Wooden ladder sections need a tie that keeps their two sides from spreading if the glue in a tread gives way. There are eight in each attic ladder, so 8,000 a year.

The sides' outer faces are 370 apart, with a 6.6 hole through each. Between them the tie lies in a groove 6.6 wide and deep under the tread. Washers 1.5 thick and 30 across, with a 6.4 hole, spread the pull on the soft wood at both ends.

Take the full 1,560 N of climber and load as a straight pull. On the left, a folded section passes a handrail only 12 from the wood, so keep that end low. The right end has more room. It must be possible to tighten the tie from outside after the tread is glued in, and again years later in a damp loft.

A headed rod with a nut can be tightened from outside at any time. The wire is 5.3 in diameter, the size on which an M6 thread is rolled, so nothing is turned off along its length. At the thread, 1,560 N on 20 mm² is 78 MPa, well within soft C10C steel, which also heads cold without cracking.

The rod is 383 long under the head. That covers 370 of ladder, two washers and a 7 mm lock nut, with 3 to spare. The last 20 are threaded.

The head is 11 across and only 3 high. With its washer it stands 4.5 from the wood, so it goes on the handrail side. A slot 1.6 wide and 1.6 deep lets a screwdriver hold the rod, which would otherwise spin in its groove with the nut. Zinc plating guards against the damp.

The model, in CadQuery:

```python
"""Tie rod."""

import cadquery as cq

ROD_D, ROD_L, ROD_THREAD = 5.3, 383, 20              # wire for a rolled M6
ROD_HEAD_D, ROD_HEAD_H, ROD_SLOT = 11, 3, 1.6        # a screwdriver holds the rod while its nut is turned

head = cq.Workplane("XY").circle(ROD_HEAD_D / 2).extrude(ROD_HEAD_H)
rod = cq.Workplane("XY").circle(ROD_D / 2).extrude(-ROD_L)
thread = cq.Workplane("XY", origin=(0, 0, -ROD_L)).circle(6 / 2).extrude(ROD_THREAD)
slot = cq.Workplane("XY", origin=(0, 0, ROD_HEAD_H)).box(ROD_SLOT, ROD_HEAD_D, 2 * ROD_SLOT)

result = head.union(rod).union(thread).cut(slot)
```
